This part closes the bottom of an electric gripper's body, bolts it to a robot and carries its circuit boards. Heights count from the mounting face, positions from the body's axis.

- Robot adapter: four M4 screws on a 46 mm square, 8 mm of thread; recesses for its spigots, 18.5 mm (1 mm deep) and 13.8 mm (2.5 mm deep).
- Housing above, from 19.5 mm: 54 mm square, corners R4. Its 45 mm square cavity (R12) has a rebate 0.85 wide and 1.7 deep. M2.5 threads, 6 deep, at (±23.6, ±17.6); screws are 20 long.
- Lower board: 44 mm square, corners R11.5, underside at 5.5; M2 studs at (±16, ±16). Pins protrude at (18.5, -1), (-18.5, 1) and (-1.3, -18).
- The board's heat leaves through a soft pad, 27 × 18 × 1.5 mm, at its middle.
- Cable grommet: 9 mm, for a 4.5 mm wall, at the rear, 15.5 high; the housing closes over it.
- Load: 100 N along the axis. Indoors, 5 to 55 °C. 1,000 a year.

The base has to be stiff, conduct heat and hold threads, so I mill it from 6061 square bar and anodise it.

The M4 threads share their centres with the R4 corners, which leaves 2 mm of metal outside them. The bay's R12 corners leave 3.7 mm inside.

Four corner ledges at 5.5 mm carry the board. Between them the floor drops to 4.7 mm for solder joints, with deeper pockets under the connector pins. The pad's seat is at 4.3 mm, so the 1.5 mm pad is squeezed into 1.2 mm. That still leaves 1.8 mm of floor over the deeper spigot recess.

A lip 0.8 wide and 1.5 high locates the housing in its rebate. The screw heads sit in counterbores 4.5 mm deep, so a 20 mm screw reaches 5 mm into the housing. The grommet's notch is open at the top: the cable drops in with its grommet already moulded on, and the grommet stands 0.5 mm proud for the housing to press on.

The part in CadQuery (millimetres):

```python
"""Base."""

import cadquery as cq


def four(x, y):
    return [(x, y), (-x, y), (-x, -y), (x, -y)]


def two(x, y):
    return [(x, y), (-x, -y)]


PITCH = {2: 0.4, 2.5: 0.45, 3: 0.5, 4: 0.7}
CLEAR = {2: 2.4, 2.5: 2.9}
COUNTERBORE = {2: 4.4, 2.5: 5.2}  # a head has more play than its shank
TAP_ROOM = 3  # pitches drilled beyond a blind thread
EDGE = 0.3
SIDE, CORNER = 54, 4
BASE_H = 19.5
MOUNT_SQUARE, MOUNT_DEPTH = 46, 8  # 4 x M4 for the robot's adapter plate
CENTRE_RECESSES = [(18.5, 1), (13.8, 2.5)]  # diameter and depth of the pilot recesses
BAY = 45
BAY_R = 12
LIP_W = 0.8
LIP_H = 1.5
FLOOR, FLOOR_W, LEDGE, POCKET_R = 4.7, 27, 5.5, 3.3
BASE_SCREWS, BASE_SCREW_SEAT = four(23.6, 17.6), 4.5
LEAD_POCKET, LEAD_FLOOR = (12, 6), 2.5  # under the connectors' pins
CABLE_Z = 15.5
GROMMET_D = 9
BOARD_SCREWS = four(16, 16)
PAD = (27, 18, 1.5)
PAD_SEAT = 4.3
STACK = (12.7, 3.2, 1.5)
MOTOR_SOCKETS = two(18.5, -1)
STACK_AT = (-1.3, -18)


def level(z):
    return cq.Workplane("XY", origin=(0, 0, z))


def rounded_block(z, length, width, radius, height):
    """A block that stands on level z, with rounded upright edges."""
    return level(z).rect(length, width).extrude(height).edges("|Z").fillet(radius)


def base_floor():
    """The floor between the four ledges that carry the boards."""
    depth = LEDGE - FLOOR
    return rounded_block(FLOOR, BAY, FLOOR_W, POCKET_R, depth).union(
        rounded_block(FLOOR, FLOOR_W, BAY, POCKET_R, depth)
    )


def lead_pockets():
    depth = FLOOR - LEAD_FLOOR
    sockets = level(LEAD_FLOOR).pushPoints(MOTOR_SOCKETS).slot2D(*LEAD_POCKET, 90).extrude(depth)
    stack = level(LEAD_FLOOR).center(*STACK_AT).slot2D(STACK[0] + 4, LEAD_POCKET[1]).extrude(depth)
    return sockets.union(stack)


lip = (
    rounded_block(BASE_H, BAY + 2 * LIP_W, BAY + 2 * LIP_W, BAY_R + LIP_W, LIP_H)
    .faces(">Z")
    .edges()
    .chamfer(EDGE)
)

# Notch for the grommet
notch = (
    cq.Workplane("XZ", origin=(0, SIDE / 2, CABLE_Z + GROMMET_D / 2))
    .slot2D(2 * GROMMET_D, GROMMET_D, 90)
    .extrude((SIDE - BAY) / 2)
)

base = (
    rounded_block(0, SIDE, SIDE, CORNER, BASE_H)
    .faces("|Z")
    .edges()
    .chamfer(EDGE)
    .union(lip)
    .cut(rounded_block(LEDGE, BAY, BAY, BAY_R, BASE_H))
    .cut(base_floor())
    .cut(lead_pockets())
    .cut(rounded_block(PAD_SEAT, PAD[0] + 2 * EDGE, PAD[1] + 2 * EDGE, POCKET_R, FLOOR - PAD_SEAT))
    .cut(notch)
)

# Pilot recesses, the outer one with a lead
outer, inner = CENTRE_RECESSES
base = (
    base.faces("<Z")
    .workplane(origin=(0, 0, 0))
    .pushPoints([(0, 0)])
    .hole(*outer)
    .faces("<Z")
    .edges("%CIRCLE")
    .edges(cq.selectors.RadiusNthSelector(-1))
    .chamfer(EDGE)
)

# Holes from the underside
base = (
    base.faces("<Z")
    .workplane(origin=(0, 0, 0))
    .pushPoints([(0, 0)])
    .hole(*inner)
    .pushPoints(four(MOUNT_SQUARE / 2, MOUNT_SQUARE / 2))
    .hole(4, MOUNT_DEPTH)
    .pushPoints(four(MOUNT_SQUARE / 2, MOUNT_SQUARE / 2))
    .hole(4 - PITCH[4], MOUNT_DEPTH + TAP_ROOM * PITCH[4])
    .pushPoints(BASE_SCREWS)
    .cboreHole(CLEAR[2.5], COUNTERBORE[2.5], BASE_SCREW_SEAT)
    .pushPoints(BOARD_SCREWS)
    .hole(2)
)

result = base
```
